Fitters reach a cart's fuses and relays through an opening 800 mm wide and 230 mm high in an upright control panel, and something must close it against dust and splashes. From the opening's centre, other panel devices begin 139 mm up, and the heads of the panel's own screws begin 145 mm down and 431 mm to each side. An outer skirt hangs 12.5 mm in front of the panel, and is taken off before the opening is reached. The seal is self-adhesive foam, 3 mm thick, to be squeezed to 2 mm. The panel can take M5 press nuts wherever the closure needs them. It comes off only for service. The need is 60 a year.

The devices above leave 24 mm beyond the opening's edge, so I lap the panel by 20 mm all round. That makes a flat sheet of 840 by 270 mm and a foam seat 20 mm wide. The screws run along the middle of the seat, 10 mm from either edge.

Twelve M5 screws hold it: five along the top, five along the bottom and one at each end. The long rows are pitched at 205 mm, so the foam is pressed along its whole length. The 6 mm holes give the press nuts some tolerance.

A hinged door could swing once the skirt is off, but its hinges and catches would have to fit into the 12.5 mm behind it, and an opening used only for service doesn't repay them. A screwed sheet of 2 mm DC01, with its foam and low button heads, takes about 7 of the 12.5 mm.

It is laser-cut with 6 mm corners. Its outer edges are broken by 0.4 mm, because it is lifted off by hand and sharp edges hold powder coat badly.

CAD program (build123d, mm):

```python
"""Box cover."""

from build123d import *

SIDES = (-1, 1)  # bottom and top, or left and right
CLEAR = {3: 3.4, 4: 4.5, 5: 5.5, 6: 6.6, 8: 9, 10: 11, 12: 13.5, 16: 17.5, 20: 22}  # ISO 273
EDGE_BREAK = 0.4  # by 45 degrees, on the cut edges that a hand meets
EDGE_HOLE_D = 16
BOX_T = 2
HATCH_W = 800
HATCH_H = 230
COVER_LAP = 20


def screw_frame(width, height, across):
    """Screws in a row along top and bottom, and one in the middle of each side."""
    return [(width * (k / (across - 1) - 0.5), side * height / 2) for side in SIDES for k in range(across)] + [(side * width / 2, 0) for side in SIDES]


COVER_SCREWS = screw_frame(HATCH_W + COVER_LAP, HATCH_H + COVER_LAP, 5)


def is_opening(wire):
    """Leaves out the screw holes, whose edges lie under the heads."""
    return wire.bounding_box().diagonal > 2 * EDGE_HOLE_D


def open_edges(sheet):
    """The edges of both flat faces along the sheet's outline."""
    return sheet.faces().filter_by(Axis.Z).wires().filter_by(is_opening).edges()


COVER_SIZE = (HATCH_W + 2 * COVER_LAP, HATCH_H + 2 * COVER_LAP)


def screwed_sheet(size, t, screws, hole_d=CLEAR[5] + 0.5, opening=None):
    with BuildPart() as sheet:
        with BuildSketch():
            RectangleRounded(*size, 3 * BOX_T)
            if opening:
                RectangleRounded(*opening, BOX_T, mode=Mode.SUBTRACT)
        extrude(amount=t)
        with Locations(*screws):
            Hole(hole_d / 2)
    return sheet.part


with BuildPart() as cover:
    add(screwed_sheet(COVER_SIZE, BOX_T, COVER_SCREWS))
    chamfer(open_edges(cover), EDGE_BREAK)

result = cover.part
```
